This is the right-hand side wall of the saw box on a tree-felling head; 60 are needed a year. Measure from the saw spindle and the underside of the box, with the cutting opening toward -y. The wall hangs under a top plate whose underside is at height 170, and its outer face follows that plate's edge through (-190, -300), (-350, -425), (-462, -178), (-462, 268) and (-250, 480) to (0, 480), where it meets the left wall. At the front it starts 25 mm from the pocket corner at (-115, -185). The saw's cutters sweep a radius of 397.5 mm up to height 72, and stems must reach them from the front. A skid pan inside the wall is held by three M10 screws at y -145, 35 and 215, height 140, and has a slot of 170 x 36 mm centred at y 35, height 82, that must stay open. Set down, the head puts 3.5 kN on this side. Nothing may stand out beyond the outer face.

The wall is one strip of 8 mm S355, laser cut, bent five times and welded under the top plate. One strip avoids welded corners where stumps and stones strike. The inside radii are 16 mm at two corners and 64 mm at the other three.

Behind the front corner the wall is full height, 170 mm, and guards the disc. Round the horn it is cut away up to height 105. That leaves a rim 65 mm deep and about 33 mm of air over the cutters, so stems reach the saw freely. The step between the two heights slopes and is rounded with 30 mm.

The three screw holes are countersunk to 22.4 mm. The cone is 5.7 mm deep, so it fits in the 8 mm plate and the heads lie flush. A slot of 170 x 36 mm matches the one in the pan.

CAD program (CadQuery, mm):

```python
"""Right skirt."""

import math
import cadquery as cq

BOX_TOP = 180
BOX_T = 10
SKIRT_T = 8
HORN_Z = 105
BOX_X, BOX_REAR = 462, 480
POCKET = ((60, -137), (115, -185))
SKIRT = ((190, -300, 16), (350, -425, 64), (BOX_X, -178, 16), (BOX_X, 268, 64), (250, BOX_REAR, 64))
SKID_Y = 35
SKID_BOLT_Z, SKID_PITCH, SKID_SINK, SLOT_Z, SLOT = 140, 180, 22.4, 82, (170, 36)
BOX_UNDER = BOX_TOP - BOX_T
CLEAR = {3: 3.4, 5: 5.5, 6: 6.6, 8: 9, 10: 11, 12: 13.5, 16: 17.5}


def polar(r, angle, about=(0, 0)):
    return about[0] + r * math.cos(math.radians(angle)), about[1] + r * math.sin(math.radians(angle))


def heading(a, b):
    return math.degrees(math.atan2(b[1] - a[1], b[0] - a[0]))


def rounded(*corners):
    """A face from its corners: (x, y) or (x, y, radius)."""
    points = [c[:2] for c in corners]
    face = cq.Sketch().polygon([*points, points[0]])
    for x, y, radius in (c for c in corners if len(c) > 2):
        face = face.reset().vertices(cq.selectors.NearestToPointSelector((x, y, 0))).fillet(radius)
    return face.reset()


def bent(path, t, radius):
    """The section of bent sheet. The metal lies left of the path; a corner may name its own inside radius."""
    lefts = [cq.Vector(*polar(1, heading(a, b) + 90)) for a, b in zip(path, path[1:])]
    face, back = [], []
    for corner, n0, n1 in zip(path, lefts[:1] + lefts, lefts + lefts[-1:]):
        behind = cq.Vector(*corner[:2]) + (n0 + n1) * (t / (1 + n0.dot(n1)))
        r, turn = corner[2] if len(corner) > 2 else radius, n0.cross(n1).z
        radii = ((), ()) if abs(turn) < 1e-9 else ((r + t,), (r,)) if turn > 0 else ((r,), (r + t,))
        face.append((*corner[:2], *radii[0]))
        back.append((behind.x, behind.y, *radii[1]))
    return rounded(*face, *reversed(back))


def make_left_skirt():
    start = polar(25, heading(POCKET[1], SKIRT[0]), POCKET[1])
    along = heading(SKIRT[1], SKIRT[2])
    facet = cq.Plane(origin=(*SKIRT[2][:2], 0), xDir=(*polar(1, along), 0), normal=(*polar(1, along - 90), 0))
    # the horn stands clear of the disc
    clearance = (
        cq.Workplane(facet)
        .placeSketch(rounded((-8, 0), (-64, HORN_Z, 30), (-400, HORN_Z), (-400, 0)))
        .extrude(-330)
    )
    return (
        cq.Workplane("XY")
        .placeSketch(bent([start, *SKIRT, (0, BOX_REAR)], SKIRT_T, 16))
        .extrude(BOX_UNDER)
        .cut(clearance)
        .copyWorkplane(cq.Workplane("YZ", origin=(BOX_X, SKID_Y, SLOT_Z)))
        .slot2D(*SLOT)
        .cutBlind(-SKIRT_T)
        .copyWorkplane(cq.Workplane("YZ", origin=(BOX_X, SKID_Y, SKID_BOLT_Z)))
        .rarray(SKID_PITCH, 1, 3, 1)
        .cskHole(CLEAR[10], SKID_SINK, 90, depth=SKIRT_T)
    )


result = make_left_skirt().mirror("YZ")
```
